The head of a small robot is a hollow shell, open below. It needs a base that closes it, holds it on the torso and carries a lamp. One is made a year.

Datum: the torso's deck, under the middle of the head; y to the rear, z up.
- Shell: eight-sided, 60 x 36 mm, corners cut by 7.5 mm, wall 1.6 mm, lower edge at z 5. Two bosses end at z 6.6, at x ±22.5, y 0, with pilots for 2.2 mm tapping screws. Those screws enter from below; their heads are 1.8 mm high.
- Deck: 1.2 mm sheet, with holes for 2.2 x 6.5 mm tapping screws at x ±9.5, y 3 and an 8.5 mm hole at x 0, y 3. Five wires of 0.9 mm come up through it and must not chafe.
- Lamp: a 5 mm LED with its base at y -6, z 9.6, and its legs bent to the rear.
- The head takes knocks when the robot falls.

The base is a plate, a pedestal, a bush and a lamp stand in one. For a single piece I print it in PA12 powder, which is tough in a fall and needs no tooling.

The plate is 1.6 mm thick and follows the inside of the shell with 0.3 mm of play. It sits between z 5 and 6.6, flush with the shell's lower edge, and the bosses rest on it. The pedestal below it is 30 x 22 mm and 5 mm high. It leaves the plate's ends free above the deck, so the shell's screw heads fit underneath.

Screws from under the deck cut their own thread in 1.75 mm holes. They go in 5.3 mm, point included, and grip in the pedestal; the holes run on through the plate, so that the point never meets a floor.

Round the wire hole, a bush of 8 mm reaches 2 mm down. It passes right through the 1.2 mm deck, so the wires run in a 6 mm nylon bore and never touch the sheet's edge. The lamp stand is 3 mm high, with a slot open to the rear for the LED's legs.

The model, in OpenSCAD:

```openscad
// Neck.

$fn = 96;

M25_CLEAR = 2.9;
GAP = 0.3;  // between the plate's edge and the inside of the shell
HEAD_W = 60;
HEAD_D = 36;
HEAD_CUT = 7.5;
HEAD_WALL = 1.6;
NECK_W = 30;
NECK_D = 22;
NECK_H = 5;
NECK_Y = 3;
HEAD_SCREW_X = 22.5;
NECK_SCREW_X = 9.5;
PILOT_D = 1.75;
WIRE_HOLE = 6;
BUSH_D = 8;
BUSH_L = 2;
LED_Y = -6;
LAMP_STAND = [9, 8, 3];
LAMP_SLOT = [4, 9, 4.5];

eps = 0.01;
plate_top = NECK_H + HEAD_WALL;

module head_plan(inset) {
    offset(delta = -inset)
        hull() {
            square([HEAD_W - 2 * HEAD_CUT, HEAD_D], center = true);
            square([HEAD_W, HEAD_D - 2 * HEAD_CUT], center = true);
        }
}

module rounded_rectangle(w, d, r) {
    offset(r = r)
        square([w - 2 * r, d - 2 * r], center = true);
}

module through_hole(d) {
    translate([0, 0, -BUSH_L - eps])
        cylinder(d = d, h = BUSH_L + plate_top + 2 * eps);
}

module neck() {
    difference() {
        union() {
            translate([0, 0, NECK_H])
                linear_extrude(HEAD_WALL)
                    head_plan(HEAD_WALL + GAP);
            translate([0, NECK_Y, 0])
                linear_extrude(NECK_H + eps)
                    rounded_rectangle(NECK_W, NECK_D, 1.5);
            translate([0, NECK_Y, -BUSH_L])
                cylinder(d = BUSH_D, h = BUSH_L + eps);
            // stand of the lamp, open behind for its leads
            translate([-LAMP_STAND[0] / 2, LED_Y + 1 - LAMP_STAND[1] / 2, plate_top - eps])
                cube([LAMP_STAND[0], LAMP_STAND[1], LAMP_STAND[2] + eps]);
        }
        translate([0, NECK_Y, 0])
            through_hole(WIRE_HOLE);
        for (x = [-NECK_SCREW_X, NECK_SCREW_X])
            translate([x, NECK_Y, 0])
                through_hole(PILOT_D);
        for (x = [-HEAD_SCREW_X, HEAD_SCREW_X])
            translate([x, 0, 0])
                through_hole(M25_CLEAR);
        translate([-LAMP_SLOT[0] / 2, LED_Y + 3.5 - LAMP_SLOT[1] / 2,
                   plate_top + LAMP_STAND[2] - LAMP_SLOT[2]])
            cube([LAMP_SLOT[0], LAMP_SLOT[1], LAMP_SLOT[2] + eps]);
    }
}

neck();
```
